- A finger knob for two controls on a snare drum, turned while playing, often with damp hands.
- It drives a 5 mm steel screw whose knurled end enters it by 6.5 mm. The joint must carry 0.8 N·m, and 75 N pulling the screw out.
- Its underside turns on a nylon washer, 10 mm outside and 5.3 mm bore.
- In one of the two places, the underside also lands on a rubber ring, 15.2 mm inside and 21.2 mm outside, each time the wires are thrown off.
- There, a lever lies alongside, 14 mm from the knob's axis.
- It is in full view and should match bright chromed fittings.
- Two to a drum: 6,000 a year.

Grip with damp hands asks for coarse relief, and the finish for chrome, so this is a zinc die casting. The body is 22 mm across and 11 mm high, with two staggered rows of 16 studs. Over the studs it measures 25.8 mm, which leaves 1.1 mm to the lever. At that radius 0.8 N·m is 62 N at the fingers.

The studs must leave the die. The lower ones are balls centred on the parting line; the upper ones run straight down between them, so nothing is undercut.

A ring-shaped hollow, 8 mm deep, avoids a thick lump of zinc. It leaves a centre post 10.4 mm across at its face, which covers the nylon washer, and a rim from 17.6 to 21.8 mm, which lands on the rubber.

The post is drilled 4.9 mm for the screw's 5 mm knurl, a press fit: the crests bite 0.05 mm into the zinc and keep the screw from turning in it. The screw bottoms in the drill's cone, which sets its depth.

The part in FreeCAD (millimetres):

```python
"""Knob."""

import FreeCAD as App
import Part
from FreeCAD import Vector

CORE_ROUND = 0.5
KNOB_D, KNOB_H, KNOB_DISH, STUDS, STUD_D, STUD_ROWS = 22, 11, (17, 0.8), 16, 4, (3.5, 7)
KNOB_HOLE = 4.9
KNOB_GRIP = 6.5
KNOB_SEAT = KNOB_GRIP - 0.25  # the screw is pressed home in the drill's cone

Z_AXIS = Vector(0, 0, 1)


def turned(*outline):
    """A round body from its half section (r, z)."""
    points = [Vector(x, 0, z) for x, z in outline]
    face = Part.Face(Part.makePolygon(points + points[:1]))
    return face.revolve(Vector(), Z_AXIS, 360)


def blind_hole(d, depth):
    """A drilled hole from z = 0 upward, with the drill's point."""
    return turned((0, 0), (d / 2, 0), (d / 2, depth), (0, depth + 0.3 * d))


def edges_at(body, z):
    """The edges that lie at the height z."""
    return [e for e in body.Edges if abs(e.BoundBox.ZMin - z) < 0.01 and abs(e.BoundBox.ZMax - z) < 0.01]


def ring(body, radius, z, start):
    """One copy of the body per stud, evenly around the knob."""
    placed = body.translated(Vector(radius, 0, z))
    return [placed.rotated(Vector(), Z_AXIS, start + i * 360 / STUDS) for i in range(STUDS)]


drilled = True

r, (low, high), (dish, sunk) = KNOB_D / 2, STUD_ROWS, KNOB_DISH
knob = turned((0, 0), (r - 0.1, 0), (r, low), (r - 0.2, KNOB_H), (dish / 2, KNOB_H), (dish / 2 - sunk, KNOB_H - sunk), (0, KNOB_H - sunk))
rim = max(edges_at(knob, KNOB_H), key=lambda e: e.Length)
knob = knob.makeFillet(1, [rim])

# the lower row of studs lies on the parting
ball = Part.makeSphere(STUD_D / 2).rotated(Vector(), Z_AXIS, 180)
knob = knob.multiFuse(ring(ball, r - 0.1, low, 0)).removeSplitter()

# the upper row runs down between them
stud_h = high - low + 1.8
stud = turned((0, 0), (STUD_D / 2 - 0.1, 0), (STUD_D / 2 - 0.2, stud_h), (0, stud_h))
stud = stud.makeFillet(1.7, edges_at(stud, stud_h)).rotated(Vector(), Z_AXIS, 180)
knob = knob.multiFuse(ring(stud, r - 0.3, low, 180 / STUDS)).removeSplitter()

room = turned((5.2, 0), (r - 2.2, 0), (r - 2.5, KNOB_H - 3), (5.5, KNOB_H - 3))
knob = knob.cut(room.makeFillet(CORE_ROUND, edges_at(room, KNOB_H - 3)))
if drilled:
    knob = knob.cut(blind_hole(KNOB_HOLE, KNOB_SEAT))

result = knob.removeSplitter()
Part.show(result)
```
